The valve controller of a hoe sits in a plastic box outdoors, in rain, dust and vibration. The box has to reach IP65, and we need the seal under its flat steel lid.

Looking down on the box, with its centre as datum: the rim is 3 mm wide and measures 106 x 84 mm outside, with 6 mm corner radii. At each corner, on a 94 x 72 mm pattern, a round post 11 mm across merges with the rim. Inside each post a 7.5 mm pillar rises 2 mm above the rim. The lid comes to rest on these four pillars, and its screws pass down through them.

The rim is not machined, so expect small unevenness. The lid will be opened for service. 150 boxes a year.

The pillars set the closed gap at 2 mm, provided the screws are tightened only lightly once the lid rests on them. The pillars are plastic, and a screw turned hard would crush them. About 0.5 Nm is enough: it presses each pillar with some 600 N, or 22 N/mm². So light a screw could work loose in the vibration, so each gets removable thread locker on its tip, renewed whenever the lid has been off. I start from 3 mm sheet, so the seal is always squeezed by a third. Closed-cell foam gives way at low force, follows an uneven rim, and doesn't soak up water. A solid rubber sheet would push back much harder and could bow the lid between its four screws.

The outline copies the rim: 106 x 84 mm outside, 3 mm wide, with an 11 mm round in each corner. Each round has a 7.8 mm hole that drops over its pillar with 0.3 mm of play. So the pillars locate the gasket, and it needs no glue. About 1.6 mm of foam remains round each pillar.

The piece is laser-cut from sheet in one part, so there is no joint that could leak, and no die to pay for.

The model, in CadQuery:

```python
"""Box gasket."""

import cadquery as cq

SPIGOT_PLAY = 0.3  # play of a spigot in a cut hole
BOX_W = 106
BOX_D = 84
BOX_WALL = 3
BOX_R = 6
BOX_SCREWS = (94, 72)
BOX_POST_D = 11
BOX_STOP_D = 7.5
GASKET_T = 3


def box_rim():
    """The section of the box's walls, with a post in each corner."""
    return (
        cq.Sketch()
        .rect(BOX_W, BOX_D)
        .vertices()
        .fillet(BOX_R)
        .reset()
        .rect(BOX_W - 2 * BOX_WALL, BOX_D - 2 * BOX_WALL, mode="s")
        .reset()
        .rarray(*BOX_SCREWS, 2, 2)
        .circle(BOX_POST_D / 2)
        .reset()
        .clean()
    )


gasket = cq.Workplane("XY").placeSketch(box_rim()).extrude(GASKET_T)
holes = (
    cq.Workplane("XY")
    .rarray(*BOX_SCREWS, 2, 2)
    .circle((BOX_STOP_D + SPIGOT_PLAY) / 2)
    .extrude(GASKET_T)
)

result = gasket.cut(holes)
```
